A crane mast hangs from a slewing ring by a welded beam. Welding warps the beam's 10 mm floor, but the ring needs a flat, centred seat. Design the piece between them. Datum: the ring's axis and the floor's top.

- Ring: inner race 342 bore, 412 outside, its underside 10.4 above the floor. The outer race, which stays still while the mast turns, begins 11.5 higher.
- Twelve M12 bolts come up through the floor on a circle of 368, the first at 15°.
- A slip ring and its cable stand in the middle and need 270 clear. The cable, 9 thick, leaves under the seat, in a slot through the floor at 0°, 16 wide and from 90 to 260 off the axis.
- The floor has four 6.6 holes on a circle of 316, the first at 45°, to hold the beam on a machine table.
- The mast pulls down with 10.5 kN and tips with up to 1.8 kN m.
- 25 a year.

The flat face has to be made after welding, so the seat is a thick ring that leaves metal to machine. It is laser-cut from S355, 410 outside and 300 inside, and welded to the floor, except across the cable's slot. Then the face is milled down round a raised spigot.

What remains is 10.4 under the race and a spigot of 341.8 x 4.6, which centres the 342 bore with 0.2 of play. The face supports the race almost to its edge, and the outer race stays 11.5 above it.

Twelve 13.5 holes pass the bolts. The worst one pulls 10.5/12 + 4 x 1.8/(12 x 0.368) = 2.5 kN, little for M12. Four 6.6 holes through the spigot match those in the floor, so screws hold the beam for facing without standing in the cutter's way. Face and spigot are masked when the beam is painted.

The model, in CadQuery:

```python
"""Ring seat. Faced flat round its spigot once the beam is welded."""

import cadquery as cq

CLEAR = {3: 3.4, 4: 4.5, 5: 5.5, 6: 6.6, 8: 9, 10: 11, 12: 13.5, 16: 17.5}  # ISO 273, medium
RING_BORE = 342
INNER_BOLTS = (184, 15, 360, 12)  # radius, first angle, sweep, count
SPIGOT_D = RING_BORE - 0.2
SPIGOT_H = 4.6
SEAT_BORE, SEAT_D, SEAT_T, SEAT_HOLES = 300, 410, 15 - SPIGOT_H, (158, 45, 360, 4)

result = (
    cq.Workplane("XY")
    .circle(SEAT_D / 2)
    .extrude(SEAT_T)
    .faces(">Z")
    .workplane(origin=(0, 0, 0))
    .circle(SPIGOT_D / 2)
    .extrude(SPIGOT_H)
    .faces(">Z")
    .workplane(origin=(0, 0, 0))
    .tag("top")
    .hole(SEAT_BORE)
    .workplaneFromTagged("top")
    .polarArray(*INNER_BOLTS)
    .hole(CLEAR[12])
    .workplaneFromTagged("top")
    .polarArray(*SEAT_HOLES)
    .hole(CLEAR[6])
)
```
